Gripper cables and hoses end at a plate beside a palletizing robot's wrist, where a fitter plugs them in and may lean on the connector with 150 N. The wrist housing offers two M8 threads, the second 33 mm ahead of and 70 mm above the first, and hides the plate's front up to about 115 mm ahead of the first; beyond that the plate carries one panel connector (cut-out 35 × 52 mm, M4 screws at ±16 and ±35 mm), two M20 hose elbows and one spare M20 port. It is hosed down daily and handled often, at 400 pieces a year.

A flat plate does the job, so it is laser-cut from 4 mm DC01 without a bend, and a new connector layout needs no tool. Tumbling takes the sharp edge off for the fitter's hands, and zinc plating stands the water.

The connector sits 203 mm ahead of the first screw and the two elbows at 198 mm, one below the other 40 mm apart. The spare port lies nearer, at 136 mm, still clear of the housing. The outline follows these places and narrows toward the screws, 262 × 196 mm in all.

A push of 150 N on the connector bends the plate at the upper screw with 150 × 170 mm. About 110 mm of width remain there beside the hole, which gives a nominal 87 MPa. Four millimetres also hold nearly six turns of an M4 thread, so the connector's screws need no nuts behind the plate. The M20 holes are 20.4 mm and the M8 holes 9 mm.

The model, in build123d:

```python
"""Wrist plate. X runs ahead and Y up from the wrist's pivot, which puts the first M8 screw at (305, 15)."""

import math
from collections import namedtuple
from functools import cache
from build123d import *

Eye = namedtuple("Eye", "x y r")  # in an outline: an arc about this point; a plain (x, y, r) is a corner rounded by r
Drilling = namedtuple("Drilling", "at along d depth tap thread ream pitch sink", defaults=(0, 0, False, 0, 0))
DRAFT = 2
COUNTERSINK = 0.5  # breaks the mouth of a hole that stays open in a flat face
PITCH = {3: 0.5, 4: 0.7, 5: 0.8, 6: 1, 8: 1.25, 10: 1.5, 12: 1.75, 16: 2, 20: 2.5, 24: 3, 40: 1.5, 60: 2, 70: 2, 208: 3}
PORT_PITCH = {10: 1, 12: 1.5, 20: 1.5, 30: 1.5}  # ports for plugs, couplings and breathers: DIN 3852-1, ISO 9974-1
CLEAR = {3: 3.4, 4: 4.5, 5: 5.5, 6: 6.6, 8: 9, 10: 11, 12: 13.5, 16: 17.5, 20: 22, 24: 30}
SHEET = 4
PLATE_SCREWS = [(305, 15), (338, 85)]


def outline(points, inset=0.0):
    """The face inside corners and eyes, which are listed anticlockwise."""
    spots = [(Vector(p[0], p[1]), p.r if isinstance(p, Eye) else 0) for p in points]
    out = [(b - a).normalized().rotate(Axis.Z, -math.degrees(math.acos((ra - rb) / (b - a).length))) for (a, ra), (b, rb) in zip(spots, spots[1:] + spots[:1])]
    arcs = []
    for point, (centre, radius), before, after in zip(points, spots, out[-1:] + out, out):
        if not radius:
            radius = math.copysign(point[2], before.cross(after).Z)
            centre -= (before + after) * (radius / (1 + before.dot(after)))
        arcs.append(Edge.make_tangent_arc(centre + before * (radius - inset), before.rotate(Axis.Z, 90), centre + after * (radius - inset)))
    return Face(Wire([edge for arc, following in zip(arcs, arcs[1:] + arcs[:1]) for edge in (arc, Edge.make_line(arc @ 1, following @ 0))]))


def oblong(x0, x1, y0, y1, r):
    return [(x0, y0, r), (x1, y0, r), (x1, y1, r), (x0, y1, r)]


def centred(size, r, at=(0, 0)):
    return oblong(at[0] - size[0] / 2, at[0] + size[0] / 2, at[1] - size[1] / 2, at[1] + size[1] / 2, r)


def slab(points, z0, z1, edge=0.0, draft=DRAFT, on=Plane.XY):
    """An outline drawn from z0 to z1 with draft, its far edge rounded."""
    with BuildPart() as part:
        extrude(Pos(0, 0, z0) * outline(points), abs(z1 - z0), dir=(0, 0, 1), taper=draft)
        if edge:
            fillet(part.faces().sort_by(Axis.Z)[-1].edges(), edge)
    return on.location * (part.part if z1 > z0 else part.part.mirror(Plane.XY.offset(z0)))


def lathed(points, radius=0.0):
    """The solid of revolution of (r, z) points about Z; radius rounds the corners between its ends."""
    with BuildPart() as part:
        with BuildSketch(Plane.XZ) as section:
            Polygon(*points, align=None)
            if radius:
                low, high = min(z for _, z in points), max(z for _, z in points)
                fillet([v for v in section.vertices() if v.X > 0 and low + 0.01 < v.Y < high - 0.01], radius)
        revolve(axis=Axis.Z)
    return part.part


def tapped(size, thread, points, z, side=1, on=Plane.XY, depth=None, port=False):
    """Tapped holes in a face at z that looks toward side; a port has the fine pitch."""
    pitch = (PORT_PITCH if port else PITCH)[size]
    return [Drilling(on.from_local_coords((x, y, z)), on.z_dir * -side, round(size - pitch + 0.01, 1), depth or thread + 3 * pitch, size, thread, pitch=pitch) for x, y in points]


def seat_room(seat):
    """What the cutter takes out, with the lead-in chamfer at the mouth."""
    r, depth = seat.d / 2, abs(seat.mouth - seat.floor)
    if seat.long or seat.wide:
        room = slab(oblong(-seat.long / 2, seat.long / 2, -seat.wide / 2, seat.wide / 2, r), 0, depth, draft=0)
    else:
        room = lathed([(0, 0), (r, 0), *([(r, depth - seat.lead)] if seat.lead else []), (r + seat.lead, depth), (0, depth)])
    return seat.on.location * Plane((seat.x, seat.y, seat.floor), x_dir=(1, 0, 0), z_dir=(0, 0, seat.mouth - seat.floor)).location * room


def hole_room(hole):
    """A drilled hole with its point; a thread is plain, at its major diameter."""
    r = hole.d / 2
    wall = [(hole.tap / 2, -1), (hole.tap / 2, hole.thread), (r, hole.thread)] if hole.tap else [(r, -1)]
    if hole.sink:
        wall[:1] = [(hole.sink / 2 + 1, -1), (hole.sink / 2 - COUNTERSINK, COUNTERSINK)]
    return Plane(hole.at, z_dir=hole.along).location * lathed([(0, -1), *wall, (r, hole.depth), (0, hole.depth + 0.6 * r)])


def machine(seats=(), holes=()):
    """Cuts seats and holes in the part that is being built."""
    for rooms in ([seat_room(seat) for seat in seats], [hole_room(hole) for hole in holes]):
        if rooms:
            add(rooms, mode=Mode.SUBTRACT, clean=False)


Sheet = namedtuple("Sheet", "thickness rim holes windows", defaults=((),))
SPARE_PORT = (441, 15)
TOOL_PLUG, TOOL_PLUG_SCREWS, TOOL_FITTINGS = (508, 58), [(x, y) for x in (-16, 16) for y in (-35, 35)], [(503, -20), (503, -60)]
BULKHEAD = 20


def sized(points, d):
    return [(x, y, d) for x, y in points]


WRIST_PLATE = Sheet(SHEET, [(420, -82, 6), (545, -82, 4), (545, 114, 4), (332, 114, 10), (278, -2, 10), (380, -10, 20)],
                    [*sized(PLATE_SCREWS, CLEAR[8]), *sized([*TOOL_FITTINGS, SPARE_PORT], BULKHEAD + 0.4)], [centred((35, 52), 3, TOOL_PLUG)])
WRIST_PLATE_HOLES = tapped(4, SHEET + 2, [(TOOL_PLUG[0] + x, TOOL_PLUG[1] + y) for x, y in TOOL_PLUG_SCREWS], SHEET)


def flat(sheet, holes=()):
    with BuildPart() as part:
        with BuildSketch():
            add(outline(sheet.rim))
            for x, y, d in sheet.holes:
                with Locations((x, y)):
                    Circle(d / 2, mode=Mode.SUBTRACT)
            for window in sheet.windows:
                add(outline(window), mode=Mode.SUBTRACT)
        extrude(amount=sheet.thickness)
        machine(holes=holes)
    return part.part


@cache
def make_wrist_plate():
    return flat(WRIST_PLATE, WRIST_PLATE_HOLES)


result = make_wrist_plate()
```
